- Lid over a mower's fuel cap, lifted off by hand at every refuelling.
- Datum: the centre of an opening in the rear cover, on the cover's outer face. The cover is 1.5 mm sheet and slopes 13° down to the rear.
- Opening: 211 mm along the slope, 550 mm across.
- Four magnets, 15 mm across, sit flush in the cover at ±70 mm along and ±293 mm across.
- Below the opening's rear edge there is 18 mm of free depth, down to a sloping sheet that covers the batteries and sheds water forward.
- Must stay in place on a 45° bank under engine vibration, and come off without tools.
- Rain and branches. Some water may enter, as it drains away below.
- 300 a year.

The magnets call for steel, so the lid is 1.5 mm DC01, laser-cut and powder coated. It is 620 mm wide and overlaps the opening by 35 mm at each end, where it lies on the magnets.

Magnets hold well against lifting but poorly against sliding. Two flanges, folded down 12 mm, therefore drop into the opening with 0.5 mm of play front and rear. They take the lid's weight of about 16 N on a bank, stiffen the long edges, and stay clear of what lies below. They end 1.5 mm short of the opening's sides.

A slot of 70 × 18 mm near the rear edge takes the fingers. It lets in some rain, which is allowed here, and saves a handle that branches could catch.

The model, in CadQuery:

```python
"""Hatch. Over the filler cap: its flanges drop into the opening, and magnets hold its ends."""

import cadquery as cq

PANEL_T = 1.5
HATCH_L = 210
HATCH_Y = 310
HATCH_OPEN_Y = 275


def block(length, width, height, r):
    """Block that stands on the flanges' lower edge, with its long top edges rounded."""
    return (
        cq.Workplane("XY", origin=(0, 0, -12))
        .box(length, width, height, centered=(True, True, False))
        .edges("|Y and >Z")
        .fillet(r)
    )


half = HATCH_L / 2
fold_y = 2 * (HATCH_OPEN_Y - 1.5)

# Folded sheet, with bends of inside radius one thickness
folded = block(HATCH_L, fold_y, 12 + PANEL_T, 2 * PANEL_T).cut(
    block(HATCH_L - 2 * PANEL_T, fold_y, 12, PANEL_T)
)

panel = (
    cq.Workplane("XY")
    .rect(HATCH_L - 4 * PANEL_T, 2 * HATCH_Y)
    .extrude(PANEL_T)
    .edges("|Z")
    .fillet(15)
)

slot = cq.Workplane("XY").center(half - 24, 0).slot2D(70, 18, 90).extrude(PANEL_T)

result = folded.union(panel).cut(slot)
```
